- The load-bearing middle segment of a robot's longest finger.
- Datum: middle joint's axis; x toward the tip, y toward the back. The end joint's axis is at x = 30 mm.
- At the middle joint it straddles a 5.6 mm lug with a 1 mm link on each side; the lug's bush is 8.1 mm long. It holds a 3 mm pivot pin with an M2 screw at each end (head 3.8 mm), and a 2 mm link pin 4.6 mm from the axis at -55°.
- At the end joint it carries a 4 mm bush between the next segment's fork sides, 8.2 mm apart, with a 1 mm link on each side. That segment's 2 mm link pin, 4.4 mm from the axis at -70°, sweeps through up to 80° of bend. The links on it start from a 2 mm pin in the middle joint's lug, 4.1 mm from that joint's axis (at -3° with the finger straight), so they run through the fork and along both sides of this segment.
- A cover slides on from the tip and is screwed from the front at x = 15 mm. The sides of the middle joint and the back of the end joint stay visible.
- At 12 N on the fingertip, about 0.6 N m of bending passes through it.
- 50 a year.

Both joints show bare metal that is knocked and wiped, so the part is milled from stainless 303 and polished.

It is a fork at one end and a lug at the other. The fork is 8.2 mm wide inside, 0.1 mm over the bush, with cheeks 2 mm thick. The pivot pin is pressed into both cheeks, and shallow recesses sink its screw heads by 0.8 mm. The lug is 5.6 mm wide, which leaves 1.3 mm each side for a link.

The links need a free path between cheeks and bar, so the two are joined only by a bridge on the palm side, 4.5 mm long and 1.6 mm thick at its thinner end. This is the weak section. Each side takes about 0.3 N m in twist, at most about 100 MPa of shear.

The lug is cut away in a curve, open toward the palm, which leaves at least 0.3 mm to the sweeping pin. An M2 thread in the front face takes the cover's screw. On the back, a rounded tongue with a raised oval fills the visible area.

CAD program (build123d, mm):

```python
"""Middle core long."""

import math
from build123d import *

MIDDLE = {"short": 25.5, "medium": 28.5, "long": 30}  # middle pivot to end pivot
LUG = 2.8
FORK = 4.1
CHEEK = 6.1
PIVOT_D = 3
BUSH_D = 4
PIN_D = 2
HEAD_SEAT = 4.2
HEAD_SINK = 0.8
M2 = 2
M16 = 1.6
M25 = 2.5
M4 = 4
MIDDLE_PIN = (4.6, -55)
END_PIN = (4.4, -70)
PIN_ROOM = 1.3
EDGE_R = 1
CHEEK_R, BRIDGE, BRIDGE_Y, MIDDLE_BAR, TONGUE_R = 4, (6.5, 11), (-4, -2.4), (-3, 4.2), 5.2
TONGUE_OVAL = (4.4, 3.2, 0.3)
MIDDLE_SCREW = 15
RING_THREAD = 9
BAR_THREAD = 4.8
PITCH = {M16: 0.35, M2: 0.4, M25: 0.45, M4: 0.7, RING_THREAD: 0.5}


def polar(r, angle):
    return r * math.cos(math.radians(angle)), r * math.sin(math.radians(angle))


def outline(*corners):
    """A face from corners (x, y) or (x, y, radius)."""
    with BuildSketch(mode=Mode.PRIVATE) as sketch:
        points = [c[:2] for c in corners]
        clockwise = sum((b[0] - a[0]) * (b[1] + a[1]) for a, b in zip(points, points[1:] + points[:1])) > 0
        Polygon(*(points[::-1] if clockwise else points), align=None)
        for x, y, *radius in corners:
            if radius:
                fillet(sketch.vertices().sort_by_distance((x, y, 0))[0], radius[0])
    return sketch.sketch_local


def belt(*circles):
    """The face inside a belt round circles (x, y, radius), listed anticlockwise."""
    runs = []
    for (ax, ay, ar), (bx, by, br) in zip(circles, circles[1:] + circles[:1]):
        out = math.degrees(math.atan2(by - ay, bx - ax) - math.acos((ar - br) / math.hypot(bx - ax, by - ay)))
        runs.append((out, Vector(ax, ay) + Vector(polar(ar, out)), Vector(bx, by) + Vector(polar(br, out))))
    edges = []
    for (out, a, b), (next_out, c, _), (x, y, r) in zip(runs, runs[1:] + runs[:1], circles[1:] + circles[:1]):
        edges.append(Edge.make_line(a, b))
        if r:
            edges.append(Edge.make_three_point_arc(b, Vector(x, y) + Vector(polar(r, out + (next_out - out) % 360 / 2)), c))
    return Face(Wire(edges))


ALONG = {"X": (Plane.YZ, 1), "Y": (Plane.XZ, -1), "Z": (Plane.XY, 1)}


def prism(face, axis, a, b, edge=0):
    """The face drawn out along an axis from a to b; edge rounds both its ends."""
    plane, way = ALONG[axis]
    solid = Solid.extrude(plane.offset(way * a) * face.faces()[0], plane.z_dir * way * (b - a))
    return solid.fillet(edge, [e for f in solid.faces().filter_by(plane) for e in f.edges()]) if edge else solid


def rod(d, axis, at, a, b):
    """A round bar or hole along an axis from a to b."""
    return prism(Face(Wire.make_circle(d / 2, Plane((*at, 0)))), axis, a, b)


def block(x0, x1, y0, y1, z0, z1):
    return Solid.make_box(x1 - x0, y1 - y0, z1 - z0, Plane((x0, y0, z0)))


def turned(*profile):
    """A solid of revolution about Z through points (diameter, z)."""
    return Solid.revolve(Plane.XZ * outline(*((d / 2, z) for d, z in profile)).faces()[0], 360, Axis.Z)


def cut(*shapes):
    for shape in shapes:
        add(shape, mode=Mode.SUBTRACT)


def keep(shape):
    add(shape, mode=Mode.INTERSECT)


def bore(d, at, z0, z1, lead=0.2):
    """A reamed hole along Z with a lead-in at each end."""
    return Pos(*at) * turned((0, z0 - 1), (d + 2 * lead, z0 - 1), (d + 2 * lead, z0), (d, z0 + lead), (d, z1 - lead), (d + 2 * lead, z1), (d + 2 * lead, z1 + 1), (0, z1 + 1))


def facing(at, way):
    """The place of a screw, pin or magnet whose +Z points that way."""
    return Location(Plane(at, z_dir=way))


def tapped(d, mouth, way, depth):
    """A tapped blind hole: the thread at its major diameter, and the core drilled on beyond it."""
    pitch = PITCH[d]
    core = d - pitch
    return facing(mouth, way) * turned((0, -0.01), (d, -0.01), (d, depth), (core, depth), (core, depth + 2 * pitch), (0, depth + 2 * pitch + 0.18 * core))


def pin_way(pin, bend):
    """The room that a link pin sweeps through a lug as its joint bends."""
    radius, first = pin
    last = first - bend
    wall = lambda angle, side, r: tuple(Vector(polar(r, angle)) + Vector(polar(PIN_ROOM, angle + 90 * side)))[:2]
    lean = tuple(Vector(polar(radius, last)) + Vector(polar(PIN_ROOM, -210)))[:2]
    with BuildSketch(mode=Mode.PRIVATE) as way:
        add(outline(polar(radius, first), wall(first, 1, radius), wall(first, 1, 14), (0, -14), tuple(Vector(lean) + Vector(polar(10, -120)))[:2], lean, polar(radius, last), (0, 0)))
        Circle(radius - PIN_ROOM, mode=Mode.SUBTRACT)
        with Locations(polar(radius, first), polar(radius, last)):
            Circle(PIN_ROOM)
    return way.sketch_local


def dome_outline(length, radius):
    return belt((-8, 0, radius), (length, 0, radius))


def middle_cheek():
    return belt((0, 0.3, CHEEK_R), (*polar(*MIDDLE_PIN), 1.9), (BRIDGE[1] - 1.2, BRIDGE_Y[0] + 1.2, 1.2), (BRIDGE[1] - 1.2, 1, 1.2))


def pivot_seats(at=(0, 0)):
    """The pivot pin's hole through a fork, with a recess for the screw at each end."""
    return [bore(PIVOT_D, at, HEAD_SINK - CHEEK, CHEEK - HEAD_SINK, 0.1), rod(HEAD_SEAT, "Z", at, CHEEK - HEAD_SINK, 7), rod(HEAD_SEAT, "Z", at, -7, HEAD_SINK - CHEEK)]


size = "long"

length = MIDDLE[size]
tongue = length - TONGUE_R + LUG
with BuildPart() as part:
    with BuildSketch():
        add(outline((BRIDGE[0], MIDDLE_BAR[0]), (length, MIDDLE_BAR[0]), (length, TONGUE_R), (BRIDGE[0], TONGUE_R)))
        with Locations((length, 0)):
            Circle(TONGUE_R)
            add(pin_way(END_PIN, 80), mode=Mode.SUBTRACT)
    extrude(amount=LUG, both=True)
    keep(prism(dome_outline(length, TONGUE_R + 0.01), "Z", -LUG, LUG, EDGE_R))
    cut(block(0, length + 6, -6, MIDDLE_BAR[0], -4, 4))
    # The tongue that shows in the shell's notch, with its raised oval
    cut(block(0, tongue, MIDDLE_BAR[1], 7, -4, 4) - rod(2 * LUG + 0.02, "Y", (tongue, 0), 0, 8))
    add(prism(belt((length - TONGUE_OVAL[0] + TONGUE_OVAL[1] / 2, 0, TONGUE_OVAL[1] / 2), (length - 1.2, 0, 1.2)), "Y", MIDDLE_BAR[1], TONGUE_R + TONGUE_OVAL[2]))
    # The fork, joined to the bar by a bridge under the links
    add(prism(middle_cheek(), "Z", -CHEEK, CHEEK, EDGE_R))
    cut(block(-6, BRIDGE[0], -7, 7, -FORK, FORK), block(0, BRIDGE[1] + 1, BRIDGE_Y[1], 7, LUG, FORK), block(0, BRIDGE[1] + 1, BRIDGE_Y[1], 7, -FORK, -LUG))
    cut(*pivot_seats(), rod(PIN_D, "Z", polar(*MIDDLE_PIN), -7, 7), bore(BUSH_D, (length, 0), -LUG, LUG), tapped(M2, (MIDDLE_SCREW, MIDDLE_BAR[0], 0), (0, 1, 0), BAR_THREAD))

result = part.part
```
